- Valve seat in the back of an aluminium air piston. The air behind the piston escapes through it on the return stroke.
- Datum: the piston's back face, with which the seat lies flush.
- Recess in the piston: 44 mm in diameter to 4 mm deep, then 42 mm to 12 mm deep. In its floor are a central 20 mm bore and four 6 mm exhaust holes on a 35 mm circle.
- A 16 mm plastic disc closes on the back face. Its 7 mm stem passes through the seat to a small piston, 19.8 mm across, in the central bore. The seat must stop that piston 12 mm below the datum.
- Air at up to 7.9 bar presses the seat inward. On the return stroke, air shut in under the small piston, at up to the same pressure, pushes that piston outward against the seat.
- 1,500 a year, one for each pump.

One turned piece of 6061-T6 does both jobs: a rim closes the recess, and a hub reaches down to stop the small piston.

The rim is 4 mm thick and 44.08 mm across, pressed in with 0.08 mm of interference. At 7.9 bar the air pushes it inward with 1.2 kN, onto the ledge where the recess narrows, so the press fit does not carry that load. It does hold the seat against the small piston, which pushes outward with up to 0.25 kN on the return stroke; at a friction of 0.1 it grips with about 1.5 kN. The hub is 18 mm across and 8 mm long, small enough to leave the exhaust holes clear.

The 12 mm throat leaves 75 mm² around the stem and a 2 mm wide seat for the disc. With its end against the small piston, the hub has to let air out sideways, so two 5 mm drillings cross it. Their four mouths give 79 mm², as much as the throat. They are drilled in a jig.

The model, in CadQuery:

```python
"""Valve seat. Its hub stops the small piston, and lets the air out sideways.
Z points out of the recess; the datum, the air piston's back face, is at Z = 31."""

import cadquery as cq

AIR_PISTON_L = 31
THROAT_D = 12
SEAT_RIM = (44, 4)
PLENUM_AT = 19

RIM_AT = AIR_PISTON_L - SEAT_RIM[1]
SEAT_HUB_D, SEAT_PRESS = 18, 0.08

seat = (
    cq.Workplane("XY", origin=(0, 0, RIM_AT))
    .circle((SEAT_RIM[0] + SEAT_PRESS) / 2)
    .extrude(SEAT_RIM[1])
    .faces("<Z")
    .edges()
    .chamfer(0.4)
    .faces("<Z")
    .workplane()
    .circle(SEAT_HUB_D / 2)
    .extrude(RIM_AT - PLENUM_AT)
    .faces("<Z")
    .workplane()
    .hole(THROAT_D)
)

for plane in ("YZ", "XZ"):
    seat = seat.cut(
        cq.Workplane(plane, origin=(0, 0, (PLENUM_AT + RIM_AT) / 2))
        .circle(5 / 2)
        .extrude(SEAT_HUB_D / 2 + 1, both=True)
    )

result = seat
```
